- Job: closes the underside of a spraying drone's body against mist and rinsing water. Carries no flight load.
- Datum: body centre, z = 0 at the seam, y forward. Arms leave at 0, 60 ... 300 degrees.
- Cover above: arm faces 192 mm out and 76 wide; walls between them 179 out and 112 wide; 1 mm seam gap.
- Arm seals: 52 mm rubber rings, 2 mm thick radially, centred on z = 0.
- Frame plate: underside at z = -22, edges 183.5 and 171 out.
- M3 standoffs end at z = -34: six at radius 141.5 under the arms, two at (±10, -8).
- Leg sockets are pushed up through the floor at (±109, ±71); they reach 24.1 mm from those points.
- Foam seals, glued to this part: strips along the rim fill the seam gap; a collar round each leg hole, 52 mm inside, 68 outside and 16 high, is squeezed to 12 between floor and frame plate.
- Grommets: 25 mm holes at (±16, -154), 12 mm at (-100, 24).
- Front wall: M8 lamps at x = ±37, z = -18. Wall at 330 degrees: M6 antenna, 34 from the wall's middle towards the arm at 0 degrees, z = -20. Rear wall: M3 screw, z = -11.
- Sun, farm chemicals. 200 a year.

This is a large, shallow, unloaded tray that lives in sunlight, and only 200 are needed. I thermoform it in ASA, which stands weather, and rout the openings afterwards; an injection tool this wide would not pay.

The wall is 2 mm. The outside floor lies at z = -36, so its inner face rests on the standoffs at -34. The sides draw in by 3 degrees towards the floor to release from the tool, and still clear the frame plate by more than 2 mm, even at the corners beside the arms. The floor's edge has a 3.5 mm radius.

Half of each arm notch is cut here, at 51.4 mm diameter. It squeezes the 2 mm rubber by 0.3 mm, or 15 %. The rim stops at z = -0.5, half the seam gap.

Leg holes are 50 mm, which lets the sockets through with 0.9 mm to spare; the foam collars shut these holes off from the rest of the body. The standoff holes are 4.5 mm for M3 screws, to take up forming scatter. Three 3 mm holes in the floor let out any water that gets in.

CAD program (FreeCAD, mm):

```python
"""Lower shell."""

import math
import FreeCAD as App
import Part
from FreeCAD import Vector

ARM_Z = 505  # plane of the arms above the ground
ARM_ANGLES = (0, 60, 120, 180, 240, 300)
M3_CLEAR = 3.4
SHELL_WALL, SHELL_DRAFT, SEAM_GAP = 2, 3, 1
FACE_R, FACE_HALF = 192, 38  # the six faces that the arms leave
WALL_R, WALL_HALF = 179, 56  # the recessed walls between them
SHELL_CORNER, SHELL_EDGE = 6.5, 3.5
FLOOR_Z = -36
NOTCH_D = 51.4  # squeezes each root ring by 15 %
CLEAT_WALL, CLEAT_SCREW_Z = 270, -11  # the canopy's rear screw goes in through the lower shell
LAMP_X = 37
LAMP_Z = -18
LAMP_HOLE = 8.5
ANTENNA_WALL, ANTENNA_SIDE, ANTENNA_Z, ANTENNA_HOLE = 330, 34, -20, 6.5
GROMMET_HOLE, GLAND_GROMMET_HOLE = 12, 25
LEAD_X, LEAD_Y = 16, -154  # battery leads through the floor
PUMP_LEAD_AT = (-100, 24)
LEG_HOLE_D = 50
WEEP_HOLES, WEEP_D = ((0, 100), (70, -60), (-70, -60)), 3
FLOOR_SCREW_HOLE = 4.5
TRACK_HALF = 316
SLEEVE_D = 36
SKID_Z = SLEEVE_D / 2
LEG_Y = 71
LEG_SPLAY = 24
PLATE_T = 2
ROOT_FLAT = 20
STANDOFF_R = 141.5
LEG_TOP = (ARM_Z - ROOT_FLAT - PLATE_T - SKID_Z) / math.cos(math.radians(LEG_SPLAY))
MANIFOLD_Y = -10
MANIFOLD_SCREWS = ((10, 2), (-10, 2))


def sin(a):
    return math.sin(math.radians(a))


def cos(a):
    return math.cos(math.radians(a))


def tan(a):
    return math.tan(math.radians(a))


def polar(r, a, side=0):
    """The point at r along the direction a, and side to the left of it."""
    return (r * cos(a) - side * sin(a), r * sin(a) + side * cos(a))


def both(points):
    """Points and their mirror images across x = 0."""
    return [(s * x, y) for x, y in points for s in (1, -1)]


def bore(at, way, d, depth):
    return Part.makeCylinder(d / 2, depth, at, way)


def shell_plan(inset=0, z=0):
    """The body's outline at the seam: six arm faces and six recessed walls."""
    corners = []  # point, corner radius, radius after the inset
    for a in ARM_ANGLES:
        for side in (-FACE_HALF, FACE_HALF):
            r = SHELL_CORNER + 2
            corners.append((Vector(*polar(FACE_R, a, side), z), r, r - inset))
        for side in (-WALL_HALF, WALL_HALF):
            r = SHELL_CORNER - 2
            corners.append((Vector(*polar(WALL_R, a + 30, side), z), r, r + inset))

    arcs = []
    for i, (point, r, inset_r) in enumerate(corners):
        back = (corners[i - 1][0] - point).normalize()
        ahead = (corners[(i + 1) % len(corners)][0] - point).normalize()
        half = back.getAngle(ahead) / 2
        middle = (back + ahead).normalize()
        centre = point + middle * (r / math.sin(half))
        reach = r / math.tan(half)
        start = centre + (point + back * reach - centre) * (inset_r / r)
        end = centre + (point + ahead * reach - centre) * (inset_r / r)
        arcs.append((start, centre - middle * inset_r, end))

    edges = []
    for i, (start, middle, end) in enumerate(arcs):
        edges.append(Part.Arc(start, middle, end).toShape())
        edges.append(Part.LineSegment(end, arcs[(i + 1) % len(arcs)][0]).toShape())
    return Part.Wire(edges)


def on_wall(angle, side, z):
    """A place on the outside of a recessed wall, with its z pointing out."""
    lean = math.copysign(SHELL_DRAFT, z)
    turn = App.Placement(Vector(), App.Rotation(Vector(0, 0, 1), angle))
    at = Vector(WALL_R - abs(z) * tan(SHELL_DRAFT), side, z)
    return turn * App.Placement(at, App.Rotation(Vector(0, 1, 0), 90 - lean))


def tub_form(inset=0):
    """The lower shell as a solid; inset by the wall it is the forming tool."""
    depth = -FLOOR_Z - inset
    bottom = shell_plan(inset + depth * tan(SHELL_DRAFT), -depth)
    form = Part.makeLoft([shell_plan(inset), bottom], True, True)
    floor_edges = [e for e in form.Edges if e.CenterOfMass.z < -depth + 0.1]
    return form.makeFillet(SHELL_EDGE - inset, floor_edges)


def arm_notches():
    return [bore(Vector(*polar(FACE_R - 10, a), 0), Vector(*polar(1, a), 0), NOTCH_D, 15) for a in ARM_ANGLES]


def wall_holes(places, d):
    hole = Part.makeCylinder(d / 2, 4 * SHELL_WALL, Vector(0, 0, -2 * SHELL_WALL))
    return [hole.transformed(place.toMatrix()) for place in places]


def cleat_screw_place():
    return on_wall(CLEAT_WALL, 0, CLEAT_SCREW_Z)


def lamp_places():
    return [on_wall(90, s * LAMP_X, LAMP_Z) for s in (1, -1)]


def antenna_place():
    return on_wall(ANTENNA_WALL, ANTENNA_SIDE, ANTENNA_Z)


def leg_tops():
    return [(sx * (TRACK_HALF - LEG_TOP * sin(LEG_SPLAY)), sy * LEG_Y) for sx in (1, -1) for sy in (1, -1)]


def standoff_holes():
    return [polar(STANDOFF_R, a) for a in ARM_ANGLES] + manifold_holes()


def gland_holes():
    return both([(LEAD_X, LEAD_Y)])


def manifold_holes():
    return [(x, MANIFOLD_Y + y) for x, y in MANIFOLD_SCREWS]


shell = tub_form().cut(tub_form(SHELL_WALL))
width = 2 * FACE_R + 20
shell = shell.cut(Part.makeBox(width, width, SEAM_GAP, Vector(-width / 2, -width / 2, -SEAM_GAP / 2)))

holes = arm_notches()
holes += wall_holes(lamp_places(), LAMP_HOLE)
holes += wall_holes([antenna_place()], ANTENNA_HOLE)
holes += wall_holes([cleat_screw_place()], M3_CLEAR)
for points, d in ((leg_tops(), LEG_HOLE_D), (gland_holes(), GLAND_GROMMET_HOLE), ([PUMP_LEAD_AT], GROMMET_HOLE), (standoff_holes(), FLOOR_SCREW_HOLE), (WEEP_HOLES, WEEP_D)):
    holes += wall_holes([App.Placement(Vector(x, y, FLOOR_Z), App.Rotation()) for x, y in points], d)

result = shell.cut(holes).removeSplitter()
Part.show(result)
```
